Our camera turret hangs where the tether ought to pull. Design the part that takes the pull round it.

Datum: the middle of the underside of a 25 mm wide beam. Two M5 bolts pass through it, 198 mm either side. The turret is 154 mm across and reaches 265 mm down, ending in a ball of 77 mm radius centred at 188. The tether's swivel has an M12 stud and hangs on the centre line below the turret; its stud stands 18 mm above its shoulder. The winch can pull 235 N.

The part must pass a deck notch 42 mm wide that reaches 230 mm each way. On landing it drops into two forks with 34 mm slots, between 128 and 148 mm out on either side; their floors are 185 mm down. The turret must slide out sideways. 24 a year, outdoors.

One strip bent into a hoop leaves both sides open for the turret and needs no welds. It is 5052 sheet, 32 × 4 mm, laser cut, bent six times at 6 mm inside radius and anodised. The width leaves 1 mm each side in the forks and 5 mm in the notch.

The sides drop at 220 mm, inside the notch's 230. From 66 mm down, the legs slope inward to a floor 90 mm wide. The slope keeps 17 mm from the turret's ball, centres the hoop between the forks and lines the legs up with the pull, so they bend little.

The floor's top is 284 mm down, leaving 5 mm between stud and turret. It is the weak section: 235/2 × 45 mm on 52 mm³ beside the 12.5 mm hole is about 100 MPa, near half of yield. The upper tabs turn inward under the beam to meet the bolts.

CAD program (build123d, mm):

```python
"""Hoop."""

import math
from build123d import *

CLEAR = {3: 3.4, 4: 4.5, 5: 5.5, 6: 6.6, 8: 9, 10: 11}
HOOP_BOLTS = (-198, 198)
HOOP_W, HOOP_T, HOOP_BEND, HOOP_HALF, HOOP_TAB, HOOP_KNEE, HOOP_FLOOR, HOOP_DROP = 32, 4, 6, 220, 34, 66, 45, 286
UP = (0, 0, 1)
DOWN = (0, 0, -1)
BASE = (Align.CENTER, Align.CENTER, Align.MIN)
CUT = Mode.SUBTRACT


def aim(at, along):
    """A place whose Z points along a direction."""
    return Plane(origin=at, z_dir=along).location


def boss(at, along, d, length, mode=Mode.ADD):
    with Locations(aim(at, along)):
        Cylinder(d / 2, length, align=BASE, mode=mode)


def hole(at, along, d, depth):
    boss(at, along, d, depth, CUT)


def near(vertices, *points):
    return [min(vertices, key=lambda v: math.hypot(v.X - x, v.Y - y)) for x, y in points]


def bent_strip(line, thickness, radius, width):
    """A strip bent along a centre line of (x, z), with an inside radius at each corner."""
    points = [Vector(*p) for p in line]
    ways = [(b - a).normalized() for a, b in zip(points, points[1:])]
    joints = list(zip([ways[0], *ways], [*ways, ways[-1]]))
    mitres = [Vector(-(a + b).Y, (a + b).X) * (thickness / 2 / (1 + a.dot(b))) for a, b in joints]
    with BuildSketch(Plane.XZ, mode=Mode.PRIVATE) as edge:
        Polygon(*[p - m for p, m in zip(points, mitres)], *[p + m for p, m in zip(points, mitres)][::-1], align=None)
        for p, m, (a, b) in list(zip(points, mitres, joints))[1:-1]:
            inner = m if a.cross(b).Z > 0 else -m
            fillet(near(edge.vertices(), tuple(p + inner)[:2]), radius)
            fillet(near(edge.vertices(), tuple(p - inner)[:2]), radius + thickness)
    extrude(edge.sketch, width / 2, both=True)


HOOP_SIDE = [(HOOP_HALF - HOOP_TAB, -HOOP_T / 2), (HOOP_HALF, -HOOP_T / 2), (HOOP_HALF, -HOOP_KNEE), (HOOP_FLOOR, -HOOP_DROP)]
HOOP_LINE = [(-x, z) for x, z in HOOP_SIDE] + HOOP_SIDE[::-1]

with BuildPart() as hoop:  # it leads the tether's pull round the turret
    bent_strip(HOOP_LINE, HOOP_T, HOOP_BEND, HOOP_W)
    for x in HOOP_BOLTS:
        hole((x, 0, 0), DOWN, CLEAR[5], HOOP_T)
    hole((0, 0, -HOOP_DROP - HOOP_T), UP, 12.5, 2 * HOOP_T)

result = hoop.part
```
